Eight small wheels carry the robot on its tracks, and each needs a fixed axle between two steel side plates. The plates stand 48 mm apart, and the axles help to keep them at that distance. Each plate has a 4.5 mm hole on the axle's line.

Measured from one plate's inner face, the wheel's two ball bearings, 8 × 16 × 5, lie from 1 to 6 mm and from 42 to 47 mm. An 8 × 10 × 1 shim ring fills the gap between each inner ring and its plate. Side thrust on the wheel must reach the plates without relying on a press fit.

With somebody standing on a corner of the robot, one wheel may see 1.2 kN at rest. The axle sits close to the floor, in dust. Dealers remove the outer plate to change a track. We need 800 a year.

Side thrust decides the shape. The middle is 10 mm thick from 6 to 42 mm, so each inner ring is shut in between this collar and the shim ring against the plate. The thrust then goes from shoulder to plate, whatever the fit does.

The ends are 8.005 mm for a light press in the bearings. The axle is 48 mm long and spaces the plates with its own end faces. Each end has an M4 thread 10 mm deep for a screw through the plate, so the outer plate comes off while the axle stays on the inner one.

At 1.2 kN each bearing puts 600 N on the axle, 3.5 mm from the plate. That is 2.1 N m, or 45 MPa in an 8 mm end with its 4 mm threaded hole.

It is a plain turned part, in stainless 303 so that it needs no coating on its seats.

The model, in FreeCAD:

```python
"""Road axle. ."""

import FreeCAD as App
import Part
from FreeCAD import Vector

PITCH = {2: 0.4, 3: 0.5, 4: 0.7, 5: 0.8, 6: 1.0, 12: 1.5}
BEARINGS = {"6001": (12, 28, 8), "6903": (17, 30, 7), "6801": (12, 21, 5), "688": (8, 16, 5), "696": (6, 15, 5), "3901": (12, 24, 10)}
bearing_grip = 0.01
plate_gap = 48
wheel_w = 46
rod_d = 10
rod_thread = 10


def tapped(part, origin, z_dir, size, depth):
    """A blind tapped hole going in against z_dir; it is drilled three pitches deeper."""
    pitch = PITCH[size]
    part = part.cut(Part.makeCylinder(size / 2, depth, origin, -z_dir))
    return part.cut(Part.makeCylinder((size - pitch) / 2, depth + 3 * pitch, origin, -z_dir))


def round_bar(d, z0, z1):
    """A cylinder about the z axis."""
    return Part.makeCylinder(d / 2, z1 - z0, Vector(0, 0, z0))


def rims(part, *spots):
    """The circular edges of the given (diameter, z)."""
    return [e for e in part.Edges if isinstance(e.Curve, Part.Circle) for d, z in spots
            if abs(2 * e.Curve.Radius - d) < 1e-4 and (e.Curve.Center - Vector(0, 0, z)).Length < 1e-4]


def rod_ends(part):
    part = tapped(part, Vector(0, 0, plate_gap), Vector(0, 0, 1), 4, rod_thread)
    return tapped(part, Vector(0, 0, 0), Vector(0, 0, -1), 4, rod_thread)


d, width = BEARINGS["688"][0] + bearing_grip / 2, BEARINGS["688"][2]
journal = (plate_gap - wheel_w) / 2 + width
axle = round_bar(d, 0, plate_gap)
axle = axle.fuse(round_bar(rod_d, journal, plate_gap - journal)).removeSplitter()
axle = axle.makeChamfer(0.3, rims(axle, (d, 0), (d, plate_gap)))
axle = rod_ends(axle)

result = axle
Part.show(result)
```
